- Closes the inside of a viewing slit that runs round a mobile robot's base, so that hands and dust stay out.
- Datum: the middle of the base, on the top face of the lower shell's 2 mm aluminium ledge. The band stands on this ledge, round an opening of 438 x 538 mm with 24 mm corners.
- Above: the upper shell's lower edge is at 53 mm, 614 x 714 mm inside, and its walls lean in by 4°. A flat plate lies at 70 mm, 560 x 640 mm and 12 mm thick. It has an opening at x ±170, from y 215 to 285.
- Two laser scanners look out through the slit, centred at (250, -296) and (-250, 296), 57 mm across. Each needs a free view of 270°, blocked only towards the middle.
- Inside stand six posts of 25 mm, at x ±195 and y -190, 20 and 190.
- Load: a push by hand. Indoors, wiped clean.
- 50 a year.

The scanners set the outline. For 270° of view, the band's wall must stay inside the lines x = 250 and y = 296 through their centres. I make it 450 x 550 mm, which leaves 25 and 21 mm, and round the corners to 30 mm, which leaves 16 mm to the scanner heads. The posts reach x = 207.5, and the inner face is at 223.

The wall is one strip of 5052 sheet, laser-cut, bent into a hoop and closed by a welded seam. The 2 mm thickness matches the ledge that it is welded to. The ledge reaches 4 mm inside the band, which leaves a land for the weld. Powder coat follows the welding.

The height is 66 mm. That takes the edge 13 mm up behind the upper shell and leaves 4 mm under the plate.

The wall alone would not keep hands and dust out. Dust would pass the 4 mm gap, the plate's opening reaches 10 mm past the wall's rear face, and between the plate and the upper shell a gap of about 25 mm at the sides and 35 mm at the ends leads up. So a flat ring of the same sheet runs round the wall, flush with its top edge, 608 x 708 mm outside with 44 mm corners. It is welded to the wall all round, in short alternating runs that keep it flat. Its underside lies 11 mm above the upper shell's lower edge, out of the scanners' view.

The upper shell is about 612 x 712 mm inside at the ring's height. It goes on freely, but 2 mm would stay open to dust round the ring. A self-adhesive strip of soft foam, 15 mm wide and 10 mm high, closes this. It is stuck on the ring's top after coating and before the shell goes on, and stands 4 mm past the rim, so the shell presses it by about 2 mm.

A hand in the slit can push the ring up. 100 N at the rim, 79 mm out from the wall and spread over about 200 mm, makes 59 MPa at the weld. Soft 5052 yields at 65 MPa or more, and the plate stops the ring after 4 mm.

CAD program (build123d, mm):

```python
"""Waist band with its closing ring."""

from build123d import *

CUT = Mode.SUBTRACT


def both(value):
    return -value, value


def across(axis, at):
    """The sketch plane at x, y or z = at. Its coordinates are the two others, in the order x, y, z."""
    return {"x": Plane.YZ.offset(at), "y": Plane.XZ.offset(-at), "z": Plane.XY.offset(at)}[axis]


def outline(axis, at, points, radius=0.0):
    """A polygon on that plane; a point's third number is its own corner radius."""
    with BuildSketch(across(axis, at)) as shape:
        with BuildLine():
            Polyline(*[p[:2] for p in points], close=True)
        make_face()
        for p in points:
            if r := p[2] if len(p) > 2 else radius:
                fillet(shape.vertices().sort_by_distance((*p[:2], 0))[0], r)
    return shape.sketch


def oblong(axis, at, u, v, radius=0.0):
    return outline(axis, at, [(u[0], v[0]), (u[1], v[0]), (u[1], v[1]), (u[0], v[1])], radius)


def pad(sketch, axis, length, mode=Mode.ADD):
    extrude(sketch, length, dir=[float(axis == a) for a in "xyz"], mode=mode)


SKIN = 2
LEDGE_Z = 364
WAIST_W, WAIST_L, WAIST_R, WAIST_TOP = 450, 550, 30, 430
RING_W, RING_L, RING_R = 608, 708, 44  # 2 mm inside the upper shell; a foam strip on top closes the rest


def wrap(z0, z1, w, l, r, t=SKIN):
    """A sheet wall round a rounded rectangle."""
    pad(oblong("z", z0, both(w / 2), both(l / 2), r), "z", z1 - z0)
    pad(oblong("z", z0, both(w / 2 - t), both(l / 2 - t), r - t), "z", z1 - z0, CUT)


with BuildPart() as band:
    pad(oblong("z", WAIST_TOP - LEDGE_Z - SKIN, both(RING_W / 2), both(RING_L / 2), RING_R), "z", SKIN)  # closing ring, opened by the wall's inside
    wrap(0, WAIST_TOP - LEDGE_Z, WAIST_W, WAIST_L, WAIST_R)

result = band.part
```
